A small gripper opens and closes by two toothed racks that slide in opposite directions. Your part sits on the motor's shaft between them and drives both. 60 a year.

Depths are measured down from the underside of the jaw plates, which slide right above the part.

- Racks: module 1, 20° pressure angle, pitch lines 9 mm either side of the shaft, teeth from 0 to 5 deep.
- Shaft: 5 mm with a flat, 4.5 across it, ending 11 deep.
- Below the racks there is room 20 mm across, down to the gripper's cover at 12.
- A hole in the gripper's side lets a 1.5 mm key in at 8 deep, square to the flat.

The motor gives 1.4 N m at most, shared by both racks. Each jaw travels 22 mm, under half a turn. The part must come off without taking the motor out. Clean, dry air and light grease.

Pitch lines 9 mm out at module 1 mean 18 teeth, which is just enough to hob at 20° without undercut. The tip diameter is 20. I thin the teeth by 0.08 so that the two racks do not bind.

The teeth are 4.5 wide and start 0.5 below the jaw plates, which slide over them. 1.4 N m shared by two racks is 78 N a tooth, and with a form factor of 0.31 that bends it with 56 MPa. C45 carries this without hardening.

Below the racks a hub 12 across runs down to 11 deep, 1 mm above the cover. Its 3.5 mm wall takes an M3 set screw at 8 deep, in line with the key hole, which presses on the shaft's flat. Loosen it and the pinion slides off downward.

It is turned from bar, hobbed from the open end and tapped.

The part in build123d (millimetres):

```python
"""Pinion, its axis on z. The underside of the jaw plates lies at z = JAW_Z = -187, and depths run down from there toward -z."""

import math
from build123d import *

ROOF_Z = -169
CARRIAGE = (45.4, 27, 13)
MODULE = 1
PINION_TEETH = 18
PINION_HUB = 12
RACK = (40, 8, 5)
JAW_T = 5
JAW_Z = ROOF_Z - CARRIAGE[2] - JAW_T
DOWN = (Align.CENTER, Align.CENTER, Align.MAX)
CUT = Mode.SUBTRACT


def disc(d, z0, z1, mode=Mode.ADD):
    add(Solid.make_cylinder(d / 2, abs(z1 - z0), Plane.XY.offset(min(z0, z1))), mode=mode)


def holes(places, d, depth):
    """Holes down the -z of each place."""
    with Locations(*places):
        Cylinder(d / 2, depth, align=DOWN, mode=CUT)


def facing(way, *points):
    """Places at the points, with their z along the way."""
    return [Location(Plane(p, z_dir=way)) for p in points]


RACK_Z = (JAW_Z - RACK[2], JAW_Z)
PINION_SET_Z = RACK_Z[0] - 3
BACKLASH, PRESSURE = 0.08, math.radians(20)

pitch = MODULE * PINION_TEETH / 2
base, tip, root = pitch * math.cos(PRESSURE), pitch + MODULE, pitch - 1.25 * MODULE
involute = lambda a: math.tan(a) - a
half = lambda r: (math.pi * MODULE / 2 - BACKLASH) / (2 * pitch) + involute(PRESSURE) - involute(math.acos(min(base / r, 1)))
flank = [base + (tip - base) * k / 4 for k in range(5)]
at = lambda r, a: (r * math.cos(a), r * math.sin(a))
with BuildPart() as pinion:
    with BuildSketch(Plane.XY.offset(RACK_Z[0])):
        Circle(root)
        with BuildLine() as tooth:
            for s in (-1, 1):
                Spline(*[at(r, s * half(r)) for r in flank])
                Line(at(root - 0.3, s * half(base)), at(base, s * half(base)))
            Line(at(tip, -half(tip)), at(tip, half(tip)))
            Line(at(root - 0.3, -half(base)), at(root - 0.3, half(base)))
        one = make_face(tooth.edges(), mode=Mode.PRIVATE)
        with PolarLocations(0, PINION_TEETH):
            add(one)
    extrude(amount=RACK[2] - 0.5)
    disc(PINION_HUB, PINION_SET_Z - 3, RACK_Z[0])
    holes([Pos(0, 0, JAW_Z)], 5, 20)
    holes(facing((1, 0, 0), (PINION_HUB / 2, 0, PINION_SET_Z)), 3, 5)

result = pinion.part
```
